- Turns with a spindle and is pinched at its rim to hold the spindle still: up to 350 N m, with no play.
- Datum: spindle axis.
- Clamped between a hub and a wheel, both 80 mm across, by six M8 screws on a 60 mm circle; the hub has a 48 mm spigot.
- Fixed brake face: 154 to 176 mm diameter, 0.2 mm from the disc when released.
- Piston face: 166 to 176 mm, 0.4 mm away on the other side.
- The bore round the disc is 176 mm.
- Gear oil wets it; friction is taken as 0.12.
- 600 a year.

The disc must be stiff in twist but soft endwise, because its rim has to move 0.2 mm to reach the fixed face. A thin flat disc does both without a spline, so there is no play.

It is 1 mm spring steel. At the edge of the hub the shear is 350,000/(2π × 40² × 1) = 35 MPa. Taken as a radial strip 43 mm long, held flat at both ends by the hub and the pinched rim, it bends at 3 × 210,000 × 1 × 0.2/43² = 68 MPa. A 2 mm disc would need eight times the force to bend, and the piston would lose that from its grip.

The outside is 175 mm, which covers nearly all of the piston's face and clears the bore by 0.5 mm. The 48.2 mm bore centres on the spigot, and six 9 mm holes pass the screws. Laser cutting from hardened strip keeps it flat, with no heat treatment afterwards.

The model, in OpenSCAD:

```openscad
// Brake disc.

$fn = 360;

SPIGOT = 48;
HUB_CIRCLE = 60;
DISC_T = 1;
DISC_D = 175;
WHEEL_HOLE_D = 9;

module wheel_holes() {
    for (k = [0:5])
        rotate(30 + 60 * k)
            translate([HUB_CIRCLE / 2, 0])
                circle(d = WHEEL_HOLE_D);
}

linear_extrude(DISC_T)
    difference() {
        circle(d = DISC_D);
        circle(d = SPIGOT + 0.2);
        wheel_holes();
    }
```
